Design the housing that tilts in a robot's wrist fork and holds the last motor. Measure from where the tilt axis crosses the tool axis.

- **Fork:** cheeks 91 mm to each side, 85 mm within 75 mm of the tilt axis; its throat lies 201 mm behind. An 8 mm mark on top of the cable-side cheek, straight above the tilt axis, shows the tilt's zero; the housing needs one beside it.
- **Journals:** 100 mm spigots ending 77 mm out. The gear side has eight M12 on a 70 mm circle and four 10 mm pins on 82 mm; the other has six M8 on 76 mm and a 44 mm cable bore. The holes of each circle straddle the tool axis.
- **Front ring:** seats 84 mm ahead, with a 140 mm spigot back to 76 mm and twelve M8 on 156 mm, which straddle the tilt axis.
- **Motor:** 100 mm square, corners cut to 131 mm across, from 76 mm ahead to 86 mm behind; the last 22 mm are an octagon 88 mm across. Its leads leave towards the cable bore, 52 mm off the tool axis.

Peak tilting torque is 2,660 N m; the payload is 205 kg. We need 200 a year.

The housing must wrap the motor closely and still give the journals thick metal. I sand cast it in ductile iron: 200 a year pays for a pattern and core, and the threads sit directly in the iron.

The room is 135 mm across, 2 mm clear of the motor's corners, inside a body 160 mm across. Towards the journals I flatten it to 110 mm. That leaves 5 mm beside the motor and 77 - 55 = 22 mm of iron under each spigot, so the M12 screws engage 18 mm. Eight of them at about 69 kN and a friction of 0.15 carry 8 x 69 x 0.15 x 0.035 = 2.9 kN m. The four pins back them up.

A cored groove 24 mm wide lets the leads slide in with the motor and reach the cable bore. The side faces are milled at 82 mm, 3 mm clear of the fork. The front swells to 176 mm to carry the ring's screws.

The model, in FreeCAD:

```python
"""Tilt housing."""

import math
import FreeCAD as App
import Part
from FreeCAD import Vector

PITCH = {8: 1.25, 12: 1.75}
STOCK = 3  # machining allowance on castings
LEAD_IN = 0.8
WAYS = {"+x": ((0, 1, 0), (1, 0, 0)), "+y": ((1, 0, 0), (0, 1, 0)),
        "-y": ((1, 0, 0), (0, -1, 0)), "+z": ((1, 0, 0), (0, 0, 1))}


def facing(way, x=0, y=0, z=0):
    """The plane through a point that looks that way."""
    across, normal = (Vector(*v) for v in WAYS[way])
    return App.Placement(Vector(x, y, z), App.Rotation(across, normal.cross(across), normal, "ZXY"))


def offset(plane, distance):
    return plane * App.Placement(Vector(0, 0, distance), App.Rotation())


def placed(shape, plane):
    return shape.transformed(plane.toMatrix())


def polar(r, angle):
    return r * math.cos(math.radians(angle)), r * math.sin(math.radians(angle))


def circle_of(r, count, start=0):
    return [polar(r, start + 360 * k / count) for k in range(count)]


def tapped(plane, bolts, further=0):
    """The tapped holes for like screws, whose heads bear on a level above the plane and clamp grip."""
    head, spots, size, length, grip = bolts
    return offset(plane, head - grip), spots, size, length - grip + 2 * PITCH[size] + further, "tap"


GEARBOX_6_BOLTS = (25, circle_of(78, 12, 15), 8, 70, 53)  # level, spots, size, length, grip
GAUGE = 8  # a shallow mark, which stands beside the fork's when the tilt is at zero
GEAR_SIDE, CABLE_SIDE, AXIS_6 = facing("-y"), facing("+y"), facing("+x")
TILT_SIDE = 82
TILT_FRONT = 84
SEAL_BOSS_R = 75
GEAR_5_BOLTS = (129, circle_of(35, 8, 22.5), 12, 70, 52)  # with sealing thread lock
SPRING_PIN, GEAR_5_PINS = (10, 30), circle_of(41, 4, 45)
WRIST_HUB_BOLTS = (115, circle_of(38, 6, 30), 8, 50, 38)
TILT_BODY = [(0, -105), (79, -97, 18), (80, 40, 10), (88, 52, 5), (88, TILT_FRONT + STOCK), (0, TILT_FRONT + STOCK)]
TILT_ROOM = [(0, -93), (67.5, -86, 6), (67.5, 125), (0, 125)]
TILT_BOSS_R, TILT_BOSS, TILT_ROOM_WIDTH = 62, 89, 110  # as cast, the bosses stand proud of the rim
LEAD_GROOVE = 24  # motor 6's leads slide along it to the side hole, with 15 mm over their glands
MOTOR_6_Z, TILT_PILOT_R = 76, 70
GEARBOX_6_AT = 112


def outline(points):
    """A polygon in the XZ plane; a third number rounds that corner."""
    corners = [Vector(p[0], 0, p[1]) for p in points]
    edges, ends = [], []
    for k, corner in enumerate(corners):
        if len(points[k]) == 3:
            r = points[k][2]
            back = (corners[k - 1] - corner).normalize()
            onward = (corners[(k + 1) % len(corners)] - corner).normalize()
            half = back.getAngle(onward) / 2
            start = corner + back * (r / math.tan(half))
            end = corner + onward * (r / math.tan(half))
            middle = corner + (back + onward).normalize() * (r / math.sin(half) - r)
            edges.append(Part.Arc(start, middle, end).toShape())
            ends.append((start, end))
        else:
            ends.append((corner, corner))
    edges += [Part.LineSegment(a[1], b[0]).toShape() for a, b in zip(ends, ends[1:] + ends[:1])]
    return Part.Face(Part.Wire(Part.sortEdges(edges)[0]))


def spun(points, plane):
    """A profile (r, z) revolved about the plane's normal."""
    turned = outline(points).revolve(Vector(0, 0, 0), Vector(0, 0, 1), 360)
    return placed(Part.makeSolid(turned.Shells[0]), plane)


def disc(r, z0, z1, plane):
    return placed(Part.makeCylinder(r, z1 - z0), offset(plane, z0))


def drill(face, spots, d, depth, kind="drill"):
    """Tools for holes; threads are plain at their major diameter, with the tap drill three pitches deeper."""
    r = d / 2
    wall = [(0, 0), (r, 0), (r, -depth)]
    if kind == "tap":
        r = (d - PITCH[d]) / 2
        wall.append((r, -depth))
        depth += 3 * PITCH[d]
        wall.append((r, -depth))
    point = 0 if kind == "flat" else 0.6 * r
    wall.append((0, -depth - point))
    return [spun(wall, face * App.Placement(Vector(x, y, 0), App.Rotation())) for x, y in spots]


def bore(face, r, depth):
    """A fitting bore that goes down from a machined face."""
    top = depth + 1
    return spun([(0, 0), (r, 0), (r, depth - LEAD_IN), (r + LEAD_IN, depth), (r + LEAD_IN, top), (0, top)], offset(face, -depth))


TILT_FACE = offset(AXIS_6, TILT_FRONT)
TILT_SEATS = [disc(94, 0, 10, TILT_FACE), bore(TILT_FACE, TILT_PILOT_R, TILT_FRONT - MOTOR_6_Z + 1)]
for side in (GEAR_SIDE, CABLE_SIDE):
    TILT_SEATS += [disc(SEAL_BOSS_R + 3, TILT_SIDE, TILT_SIDE + 10, side), bore(offset(side, TILT_SIDE), 50, 5)]
TILT_HOLES = [tapped(offset(AXIS_6, GEARBOX_6_AT), GEARBOX_6_BOLTS, 2), tapped(GEAR_SIDE, GEAR_5_BOLTS, 5), tapped(CABLE_SIDE, WRIST_HUB_BOLTS),
              (offset(CABLE_SIDE, TILT_SIDE - 5), [(0, 0)], 44, 30, "flat"),
              (offset(GEAR_SIDE, TILT_SIDE - 5), GEAR_5_PINS, SPRING_PIN[0], SPRING_PIN[1] / 2 + 1, "flat"),
              (facing("+z", 0, 72, TILT_BOSS_R), [(0, 0)], GAUGE, 3)]


def tilt_skin():
    body = spun(TILT_BODY, AXIS_6 * App.Placement(Vector(0, 0, 0), App.Rotation(Vector(0, 0, 1), 90)))
    return body.fuse(disc(TILT_BOSS_R, -TILT_BOSS, TILT_BOSS, GEAR_SIDE)).removeSplitter()


def lead_groove():
    r = LEAD_GROOVE / 2
    depth = TILT_ROOM[1][0] - 0.5
    a, b = Vector(0, -r, 0), Vector(TILT_FRONT, -r, 0)
    c, d = Vector(TILT_FRONT, r, 0), Vector(0, r, 0)
    wire = Part.Wire([Part.LineSegment(a, b).toShape(),
                      Part.Arc(b, Vector(TILT_FRONT + r, 0, 0), c).toShape(),
                      Part.LineSegment(c, d).toShape(),
                      Part.Arc(d, Vector(-r, 0, 0), a).toShape()])
    groove = Part.Face(wire).extrude(Vector(0, 0, depth))
    groove = groove.makeFillet(5, [e for e in groove.Edges if e.BoundBox.ZMin > depth - 0.1])
    return placed(groove, CABLE_SIDE)


def tilt_room():
    room = spun(TILT_ROOM, AXIS_6)
    room = room.common(Part.makeBox(300, TILT_ROOM_WIDTH, 300, Vector(-150, -TILT_ROOM_WIDTH / 2, -150)))
    room = room.fuse(disc(TILT_ROOM[1][0], MOTOR_6_Z - 4, TILT_ROOM[-1][1], AXIS_6)).removeSplitter()
    return room.fuse(lead_groove()).removeSplitter()


part = tilt_skin().cut(tilt_room())
for seat in TILT_SEATS:
    part = part.cut(seat)
part = part.removeSplitter()
for holes in TILT_HOLES:
    part = part.cut(drill(*holes))

result = part.removeSplitter()
Part.show(result)
```
